Five electric leads enter a rover's hinge block through a soft rubber disc, 37 mm across and 3 mm thick, which lies in a recess 38 mm across and 2.5 mm deep. The recess opens into a bore 32 mm across with a 0.4 mm chamfer, so that only a ledge backs the disc's rim. The part must press this disc down flush with the block's 50 x 44 mm face, so that it grips the leads and keeps sand out of a bearing behind. Seen from the disc's centre, all leads pass within 7.4 mm, and the block has M3 threads at 19.5 mm to each side and 16.5 mm up and down. It must not chafe the leads while the hinge is set or the axle rocks. The shop needs one a year.

A flat plate drawn onto the block's face squeezes the disc's rim by exactly 0.5 mm, since the recess sets the depth. That is a sixth of the disc's thickness. I cut it by laser from 1.52 mm aluminium 5052-H32 and tumble it, which also blunts the edge of the window beside the leads.

The window is 20 mm across. The leads reach 7.4 mm from the centre, so 2.6 mm stays free all round them, and a ring of rubber 8.5 mm wide remains under the plate. Only the outer 2.1 mm of this ring lies on the ledge and is squeezed, and it can spread into the 0.5 mm gap round the disc. With a 37 mm disc, whose holes are just as wide as the leads, the cap therefore doesn't make the rubber grip them. I ask the disc's designer for a disc 38 mm across, which fills the recess, with holes 0.5 mm smaller than the leads. The ring under the plate is then 9 mm wide, and the 2.6 mm of it on the ledge can spread only inward. The tight holes grip the leads, and the recess's wall keeps shut the slits by which the leads are laid into the disc. The cap fits this disc without a change.

The outline is 48 x 42 mm, 1 mm inside the block's face on every side, with 3 mm corners. Four 3.4 mm holes take M3 screws. They lie outside the recess, where the plate bears on metal.

The part in CadQuery (millimetres):

```python
"""Hinge cap."""

import cadquery as cq

CLEAR = {2.5: 2.9, 3: 3.4, 4: 4.5, 5: 5.5, 6: 6.6}
HINGE_CAP, HINGE_CAP_T, HINGE_CAP_WINDOW, HINGE_CAP_SCREWS = (48, 42), 1.52, 20, (39, 33)


def corners(size, x=0, y=0):
    return [(x + s * size[0] / 2, y + t * size[1] / 2) for s in (-1, 1) for t in (-1, 1)]


def plate(size, t, radius, holes, d):
    return (
        cq.Workplane("XY")
        .box(*size, t, centered=(True, True, False))
        .edges("|Z")
        .fillet(radius)
        .faces(">Z")
        .workplane(origin=(0, 0, t))
        .pushPoints(holes)
        .hole(d)
    )


cap = (
    plate(HINGE_CAP, HINGE_CAP_T, 3, corners(HINGE_CAP_SCREWS), CLEAR[3])
    .faces(">Z")
    .workplane(origin=(0, 0, HINGE_CAP_T))
    .hole(HINGE_CAP_WINDOW)
)

result = cap
```
